Design the threaded end of a small hinge, which stays in a PETG link and takes an M5 screw. Zero is the face of a ball bearing's inner ring, 8 mm bore and 12.5 mm outside, against which this piece is clamped. The seal round that ring must stay free.

A centring sleeve, 7.97 mm across, comes out of the bearing and ends at 2 mm. The screw's tip reaches 17.2 mm. The link's plastic starts at 3.6 mm, with a collar 13 mm across and a bore 8.9 mm wide and 10.6 mm deep. From the bore's floor a 5.5 mm hole runs on through the link and clears the screw's tip.

The screw is tightened to 2 N m, about 2 kN, and may be undone for service. The hinge then carries a bending moment of up to 1.7 N m, under which the clamped face may not lift. Six go into each product, 300 a year in all.

The clamped face must not lift, so it is made as wide as the bearing allows: 11.5 mm, inside the 12.5 mm ring. With 2 kN on a face from 8.6 to 11.5 mm it starts to lift at 2000 × (5.75² + 4.3²) / (4 × 5.75) = 4.5 N m, well over 1.7.

Metal keeps the preload, which plastic would lose by creep. Aluminium 6061-T6 turns easily, and the face, counterbore and thread are cut in one chucking, so they run true to each other.

The head is 3.6 mm high and fills the space up to the link. An 8 mm counterbore, 2.4 mm deep, takes the sleeve's end with 0.4 mm to spare, and its conical floor leads the screw into the thread. About 10 mm of M5 thread follows, two diameters. The shank is 9 mm across and 10 mm long. It is knurled and set hot into the link, so that the plastic grips it when the screw is turned.

The part in OpenSCAD (millimetres):

```openscad
// Insert. The nut of a joint, tapped M5. Its head bears on the inner ring of a 608, and its knurled shank is set hot into the link.

$fn = 96;

small_bore = 8;
screw_d = 5;
lead = 0.5;  // lead-in chamfers
flange_d = 11.5;
insert_head_h = 3.6;
insert_d = 9;
insert_l = 10;
counterbore_depth = 2.4;  // takes the sleeve's end; its floor leads the screw to the thread
counterbore_cone = 30;
turned_edge = 0.3;
thread_start = counterbore_depth + (small_bore - screw_d) / 2 * tan(counterbore_cone);

r = insert_d / 2;
bore = small_bore / 2;
thread = screw_d / 2;
e = turned_edge;
end = insert_head_h + insert_l;

// A solid of revolution about Z from [radius, z] corners.
module turned(points) {
    rotate_extrude() polygon(points);
}

turned([
    [thread, thread_start],
    [bore, counterbore_depth],
    [bore, e],
    [bore + e, 0],
    [flange_d / 2, 0],
    [flange_d / 2, insert_head_h],
    [r, insert_head_h],
    [r, end - lead],
    [r - lead, end],
    [thread, end]
]);
```
